An infrared receiver sits on top of a spring mast on a toy turret. This cap covers it, holds it in place and must let 38 kHz infrared signals through.

- Mast: a close-wound spring of round 1 mm wire, 7.6 mm outside. The cap is glued to its end, and the end must stop at a definite depth.
- Receiver: 5 mm wide, 2.8 mm thick and 6.95 mm high, with a lens on one broad side that reaches 3.4 mm from the mast's axis. It is pushed in from below, glued to the cap and must not be free to turn.
- Legs: they need 3.5 mm between the receiver and the spring's end, where they are bent inward.
- Load: knocks by hand only. No sharp edges on top.
- Fifty are needed each year, for indoor use.

Infrared has to pass the wall, so the cap is printed in natural, unpigmented PETG. The walls are thin, 1.3 mm round the receiver and 0.9 mm round the spring.

It is 9.6 mm across and 17 mm high, with a half-round top. The inside is stepped from the mouth up. A 7.8 mm socket, 2.6 mm deep, takes the spring with 0.1 mm all round for glue. The bore then narrows to 7 mm, and that shoulder stops the spring. The shoulder slopes at 45° and the wire is round, so the spring's end runs 0.4 mm past the socket and stops 3 mm from the mouth.

The receiver stops against the roof at 13.6 mm. Its underside is then 3.65 mm above the spring, 0.15 mm more than the legs need. That is why the socket (`DOME_GRIP`) is only 2.6 mm deep: at 3 mm the spring would stop 3.4 mm from the mouth, and the legs would have 3.25 mm, 0.25 mm too little.

The roof is a gable: two 45° slopes that close to a flat 3 mm wide. The flat sits over the 2.8 mm body and lines it up, and a drop of glue on the body's top, clear of the lens, holds it there. Without the glue it could slip down, and 1.4 mm lower it would turn freely. The slopes also let the cap print standing on its mouth with no supports inside, where they couldn't be cleaned out.

The model, in CadQuery:

```python
"""Mast dome. The spring's end stops on the shoulder, and the receiver against the gabled roof."""

import cadquery as cq

GLUE_GAP = 0.2
MAST_D = 7.6
DOME_D, DOME_L, DOME_GRIP = 9.6, 17, 2.6  # the spring's round wire runs 0.4 further, up the shoulder
DOME_BORE, DOME_DEPTH = 7, 13.6
RECEIVER = (5, 2.8, 6.95)

ridge, socket = (RECEIVER[1] + GLUE_GAP) / 2, (MAST_D + GLUE_GAP) / 2
shoulder = DOME_GRIP + socket - DOME_BORE / 2

roof = (
    cq.Workplane("YZ")
    .polyline([(-ridge - DOME_DEPTH, 0), (ridge + DOME_DEPTH, 0), (ridge, DOME_DEPTH), (-ridge, DOME_DEPTH)])
    .close()
    .extrude(DOME_D, both=True)
)
grip = (
    cq.Workplane("XZ")
    .polyline([(0, 0), (socket, 0), (socket, DOME_GRIP), (DOME_BORE / 2, shoulder), (0, shoulder)])
    .close()
    .revolve(360, (0, 0), (0, 1))
)
room = cq.Workplane("XY").circle(DOME_BORE / 2).extrude(DOME_DEPTH).intersect(roof).union(grip)

dome = (
    cq.Workplane("XZ")
    .lineTo(DOME_D / 2, 0)
    .lineTo(DOME_D / 2, DOME_L - DOME_D / 2)
    .tangentArcPoint((0, DOME_L), relative=False)
    .close()
    .revolve(360, (0, 0), (0, 1))
    .cut(room)
)

result = dome
```
